- This piece forms the left side of the head that joins a sloping boom to the top of a square column.
- Datum: column axis and column top; heights are measured down from the top.
- Column: 80 mm square. Packing, 1.5 mm nominal, lies before it and at each side.
- Boom: tube 80 mm wide and 120 mm high, sloping down 20° forward. Its axis crosses the column's at 66 mm, and its end is cut upright.
- Behind the column: two 14 mm cross bars, 83 mm long, axes 47 mm behind the datum at 14 and 139 mm, with M6 threads in their ends.
- An M10 bolt crosses the column's axis at 119 mm.
- Cables pass forward through the column on its centre line, at 60 mm, in a 25 mm hole with a bushing.
- An 8 mm top plate closes the head; a mirrored piece meets this one at the middle of the front.
- Load: about 400 N m from the boom, nose down.
- Free height: 220 mm. Ward air, wiped with disinfectant. 200 a year.

The boom's moment presses the column between the upper rear bar and the lower end of the front wall. Over about 125 mm of height, 400 N m makes 3.2 kN, shared by two side walls. Plate of 4 mm in S235 suits this and welds well to the boom.

A one-piece channel would be 91 mm wide with legs over 100 mm deep, and the first leg would foul the brake's tool at the second bend. So each half is a simple angle with one fold of 4 mm inside radius, and the two are butt welded down the front.

The piece is 161 mm high. The boom's slanted end takes 128 mm of that and leaves at least 14 mm above and below for its weld. The side wall runs to 58 mm behind the axis, 11 mm past the bars' centres.

It has two 6.6 mm holes for the bars' screws, a 10.2 mm hole for the bolt, and half of a 28 mm cable hole in its front edge. It is laser cut, folded, tumbled and, once welded, powder coated.

The part in CadQuery (millimetres):

```python
"""Left head half. The origin lies on the column's axis, 1197 below the column's top; x points forward and z up."""

import cadquery as cq

CLEAR = {3: 3.4, 4: 4.5, 5: 5.5, 6: 6.6, 8: 9, 10: 11}
PLATE = 4

CABLE_HOLE = 25
COLUMN_W = 80
COLUMN_TO = 1197
SHIM_T = 1.5
HEAD_EYE_Z = 1078
EYE_D = 10.2
HEAD_FROM, HEAD_BACK, HEAD_HALF = 1036, -60, COLUMN_W / 2 + SHIM_T + PLATE
HEAD_BAR_D = 14
HEAD_BAR_Z = (1058, 1183)
HEAD_BAR_X = -(COLUMN_W + HEAD_BAR_D) / 2
BOOM_Z = 1131
HEAD_CABLE_Z = BOOM_Z + 6

back, front = HEAD_BACK + 2, HEAD_HALF - 2 * PLATE
inner = HEAD_HALF - PLATE

# The bent plate
half = (
    cq.Workplane("XY", origin=(0, 0, HEAD_FROM))
    .moveTo(HEAD_HALF, 0)
    .lineTo(HEAD_HALF, -front)
    .tangentArcPoint((front, -HEAD_HALF), relative=False)
    .lineTo(back, -HEAD_HALF)
    .lineTo(back, -inner)
    .lineTo(front, -inner)
    .tangentArcPoint((inner, -front), relative=False)
    .lineTo(inner, 0)
    .close()
    .extrude(COLUMN_TO - HEAD_FROM)
)

# Eye and bar holes in the side
outside = cq.Workplane("XZ", origin=(0, -HEAD_HALF, 0))
half = half.copyWorkplane(outside).pushPoints([(0, HEAD_EYE_Z)]).hole(EYE_D)
half = half.copyWorkplane(outside).pushPoints([(HEAD_BAR_X, z) for z in HEAD_BAR_Z]).hole(CLEAR[6])

# Half of the cable hole in the front
half = (
    half.copyWorkplane(cq.Workplane("YZ", origin=(HEAD_HALF, 0, 0)))
    .pushPoints([(0, HEAD_CABLE_Z)])
    .hole(CABLE_HOLE + 3)
)

result = half
```
